- What it does: forms the underside of a hollow cantilever beam that runs on over the top of its column.
- Datum: x = 0 at the column's outer face, negative toward the beam's free end; y = 0 midway between the beam's side plates.
- Side plates: inner faces at y = ±92. The strip meets the column's outer wall at x = -8 and ends with the beam at x = -2,900.
- Cables turn down through it into the column: six, up to 11 mm thick, at x = -200, and a 12 mm hose at x = -250. Together they lie between y = -34 and 51.
- The column's inner side is at x = -410; from there outward the strip is a full flange of the beam.
- Load: about 20 kN of compression at the lifting drive's peak force, greatest near x = -980.
- 150 a year, indoors.

As the beam's lower flange, this strip wants to be one uninterrupted length. I cut it by laser from 8 mm S235, 2,892 x 184 mm, with no joint. At 20 kN the stress is 20,000 / (184 x 8) = 14 MPa.

The only choice of shape is the cable window. It has to lie over the column, so it stays between x = -410 and the outer wall, away from the loaded length. At 140 x 120 mm, centred on x = -200, it leaves 14 mm beside the hose and at least 9 mm beside the outermost cable. A strip 32 mm wide remains on each side.

Its corners are rounded to 20 mm, which avoids a notch in the flange. The outer edges stay square and plain, since the strip is welded between its neighbours. The window's edges aren't welded, and the cables are drawn in over them. Left sharp they could cut a sheath, so I round them by 1 mm on both faces, before the strip is welded in.

The part in build123d (millimetres):

```python
"""Beam bottom."""

from functools import cache
from build123d import *

PLATE = 8
DEPTH = 200  # of column and beam
INSIDE = DEPTH - 2 * PLATE
BEAM_L = 2900
DROP_X, DROP_WINDOW = -200, (140, 120)  # where the cables turn down into the column
DROP_EDGE = 1  # the window's edges are rounded on both faces, to spare the cables' sheaths


def window(place, width, height, radius, depth):
    with BuildSketch(mode=Mode.PRIVATE) as opening:
        RectangleRounded(width, height, radius)
    extrude(place * opening.sketch, amount=-depth, mode=Mode.SUBTRACT)


def brick(x0, x1, y0, y1, z0, z1, mode=Mode.ADD):
    with Locations((min(x0, x1), min(y0, y1), min(z0, z1))):
        Box(abs(x1 - x0), abs(y1 - y0), abs(z1 - z0), align=Align.MIN, mode=mode)


@cache
def make_beam_bottom():
    with BuildPart() as strip:
        brick(-BEAM_L, -PLATE, -INSIDE / 2, INSIDE / 2, 0, PLATE)
        window(Pos(DROP_X, 0, PLATE), *DROP_WINDOW, 20, PLATE)
        fillet([e for side in strip.faces().filter_by(Axis.Z) for rim in side.inner_wires() for e in rim.edges()], DROP_EDGE)
    return strip.part


result = make_beam_bottom()
```
